Each belt drive of a robot has two idlers that turn on fixed pins, ten pins in a robot and 6,000 a year. A pin stands on a 12 mm aluminium plate, may be fixed from the front only, and must not stand out behind. It carries two 6004 bearings (20 mm bore, 12 wide, inner ring 27 across) with an 8 mm spacer between them; this 32 mm stack starts 4 mm from the plate and must be held at its outer end. The belt pulls sideways with up to 3.1 kN, 20 mm from the plate. On one drive a rail passes 42.5 mm from the plate's face.

A cantilevered pin is only as stiff as its seat, so it has an M16 x 1.5 stud and a 30 mm collar that is pulled against the plate. At 20 kN of preload the collar stays shut up to 20 x (30² + 16²) / (8 x 30) = 96 N m; the belt gives 3.1 x 20 = 62 N m. The stud is 11 mm long and stays inside the plate.

Above the collar a 26 mm step touches only the inner ring. At the root of the 20 mm journal the stress is 3,100 x 16 / 785 = 63 MPa, easy for C45. A circlip groove ends the stack.

The rail leaves no height for a hexagon head, so a 10 mm key socket is broached into the end. The pin ends 39 mm from the plate, 3.5 mm short of the rail. It is turned from bar and blackened.

The part in build123d (millimetres):

```python
"""Idler pin."""

import math
from build123d import *

PX = (1, 0, 0)
PY = (0, 1, 0)
PZ = (0, 0, 1)
CUT = Mode.SUBTRACT
UP = (Align.CENTER, Align.CENTER, Align.MIN)
MOUNT_T = 12
IDLER_Z = (16, 48)
PIN_END = 51
BEARING_BORE = 20
INNER_SHOULDER = 26
PIN_STATIONS = [z - MOUNT_T for z in (*IDLER_Z, PIN_END)]  # collar, groove, end
CLIP_GROOVE, PIN_KEY, PIN_KEY_DRILLED, PIN_COLLAR = (19, 1.3), 10, 14, (30, 3)
PIN_STUD = (16, 11, 13.7)
RELIEF = 2


def rounds(d, zs, places=(Location(),), mode=Mode.ADD):
    with Locations(*[place * Pos(0, 0, min(zs)) for place in places]):
        Cylinder(d / 2, abs(zs[1] - zs[0]), align=UP, mode=mode)


def outline(*corners):
    """A flat outline through corners (x, y) or (x, y, radius)."""
    with BuildSketch(mode=Mode.PRIVATE) as shape:
        Polygon(*[corner[:2] for corner in corners], align=None)
        for radius in sorted({corner[2] for corner in corners if corner[2:] and corner[2]}):
            places = [Vector(corner[:2]) for corner in corners if corner[2:] == (radius,)]
            fillet([v for v in shape.vertices() if any((Vector(v) - p).length < 1e-4 for p in places)], radius)
    return shape.sketch.face()


def prism(face, axis, span, mode=Mode.ADD):
    """Extrudes an outline in (y, z), (x, z) or (x, y) along the axis."""
    plane, way = {"x": (Plane.YZ, PX), "y": (Plane.XZ, PY), "z": (Plane.XY, PZ)}[axis]
    extrude(Pos(Vector(way) * span[0]) * (plane * face), span[1] - span[0], dir=way, mode=mode)


def turned(*profile, mode=Mode.ADD):
    """Revolves corners (radius, z) about z."""
    revolve(Plane.XZ * outline(*profile), Axis.Z, mode=mode)


def hexagon(flats, zs, mode=Mode.ADD):
    prism(outline(*[(flats / math.sqrt(3) * math.cos(k * math.pi / 3), flats / math.sqrt(3) * math.sin(k * math.pi / 3)) for k in range(6)]), "z", zs, mode)


def stud(m, length, neck):
    """The profile of a threaded end under z = 0, with its chamfer and relief."""
    tip = min(0.1 * m, 1)
    return (0, -length), (m / 2 - tip, -length), (m / 2, tip - length), (m / 2, -RELIEF), (neck / 2, -RELIEF), (neck / 2, 0)


(collar, groove, end), r, (floor, width) = PIN_STATIONS, BEARING_BORE / 2, CLIP_GROOVE
with BuildPart() as pin:
    turned(*stud(*PIN_STUD), (PIN_COLLAR[0] / 2, 0), (PIN_COLLAR[0] / 2, PIN_COLLAR[1]), (INNER_SHOULDER / 2, PIN_COLLAR[1]), (INNER_SHOULDER / 2, collar), (r, collar),
           (r, groove), (floor / 2, groove), (floor / 2, groove + width), (r, groove + width), (r, end - 0.5), (r - 0.5, end), (0, end))
    rounds(PIN_KEY, (end - PIN_KEY_DRILLED, end), mode=CUT)
    hexagon(PIN_KEY, (end - PIN_KEY, end), CUT)

result = pin.part
```
